One side wall of a carriage that slides along a spar and carries a boot on a post beside it. Datum: the spar's middle, at the carriage's centre; x along the spar, z up.
- Spar: 80 mm wide, 85 high.
- It slides on four PTFE pads, 24 x 16 x 3 mm with corners of 5.5 mm radius.
- Top and bottom plates lie at z = ±44. Their M5 screws stand at x = ±42, 47.5 mm out from the spar's middle, and reach 8 mm in.
- Outside, the post's boss seats 53.5 mm from the spar's middle. It has two 10 mm dowels at x = ±20, z = -18, and two M6 screws at x = ±24, z = 8.
- Load through the boss: 600 N toward -x at z = 327, and 300 N down at x = -241.
- Quantity: 100 a year.

The boot's two loads add up to about 280 N m about the dowels, which stand 40 mm apart. Each dowel therefore pushes on the cheek with some 7 kN. I make the cheek 12 mm thick in 6061. The dowels bear on about 11 mm of that, at 64 MPa. The M6 screws press the boss against the cheek.

The same 12 mm puts the edge threads in the middle of the wall and leaves the inner face 1.5 mm off the spar. The pads sit in pockets 1.75 mm deep and stand 1.25 mm proud, so 0.25 mm of play remains. I place them in the corners, at x = ±44 and z = ±28, because a long pad base keeps the overhanging load from jamming the carriage.

The plate is 120 x 88 mm, milled from both faces, with the edges tapped in a jig. The pockets' 5.7 mm corner radius suits an ordinary end mill.

CAD program (OpenSCAD, mm):

```openscad
// Near cheek.

$fn = 96;

SIDES = [-1, 1];
PITCH = 0.8;
LEAD_IN = 0.5;
DOWEL_PLAY = 0.03;
SPAR_H = 85;
SLIDE_L = 120;
CHEEK_T = 12;
SLIDE_GAP = 1.5;
PAD = [24, 16];
PAD_POCKET = 1.75;
PADS = [for (s = SIDES, t = SIDES) [s * 44, t * 28]];
CHEEK_H = SPAR_H / 2 + SLIDE_GAP;
BRIDGE_SCREWS = [for (s = SIDES) s * 42];
BOSS_DOWEL = 10;
BOSS_DOWELS = [for (s = SIDES) [s * 20, -18]];
HOLDER_SCREWS = [for (s = SIDES) [s * 24, 8]];
eps = 0.01;

// A centred rectangle with rounded corners.
module panel(size, r) {
    offset(r) square([size[0] - 2 * r, size[1] - 2 * r], center = true);
}

// A hole of [diameter, depth] steps, sunk along -z from z = 0.
module sink(steps) {
    last = steps[len(steps) - 1];
    rotate_extrude()
        polygon([
            [0, eps],
            [steps[0][0] / 2, eps],
            for (step = steps) [step[0] / 2, -step[1]],
            if (last[0] > 0) [0, -last[1]]
        ]);
}

module hole(d, depth, lead = 0) {
    sink([
        [d + 2 * lead, 0],
        if (lead > 0) [d, lead],
        [d, depth]
    ]);
}

// A blind thread; the drill goes two and a half pitches deeper.
module tapped(m, depth, pitch = PITCH) {
    core = m - pitch;
    floor_depth = depth + 2.5 * pitch;
    sink([
        [m, 0],
        [m, depth],
        [core, depth],
        [core, floor_depth],
        [0, floor_depth + core / 2 / tan(70)]
    ]);
}

// At the four corners, so that the boot's overhang doesn't jam the carriage.
module pad_pockets() {
    for (p = PADS)
        translate([p[0], p[1], -eps])
            linear_extrude(PAD_POCKET + eps)
                panel([PAD[0] + 0.4, PAD[1] + 0.4], 5.7);
}

// A side of the carriage; z = 0 is the face toward the spar.
module cheek() {
    difference() {
        linear_extrude(CHEEK_T) panel([SLIDE_L, 2 * CHEEK_H], 1);
        pad_pockets();
        for (s = SIDES, x = BRIDGE_SCREWS)
            translate([x, s * CHEEK_H, CHEEK_T / 2])
                rotate([-s * 90, 0, 0])
                    tapped(5, 11.2);
        for (p = BOSS_DOWELS)
            translate([p[0], p[1], CHEEK_T])
                hole(BOSS_DOWEL + DOWEL_PLAY, CHEEK_T + eps, LEAD_IN);
        for (p = HOLDER_SCREWS)
            translate([p[0], p[1], CHEEK_T])
                hole(6, CHEEK_T + eps);
    }
}

cheek();
```
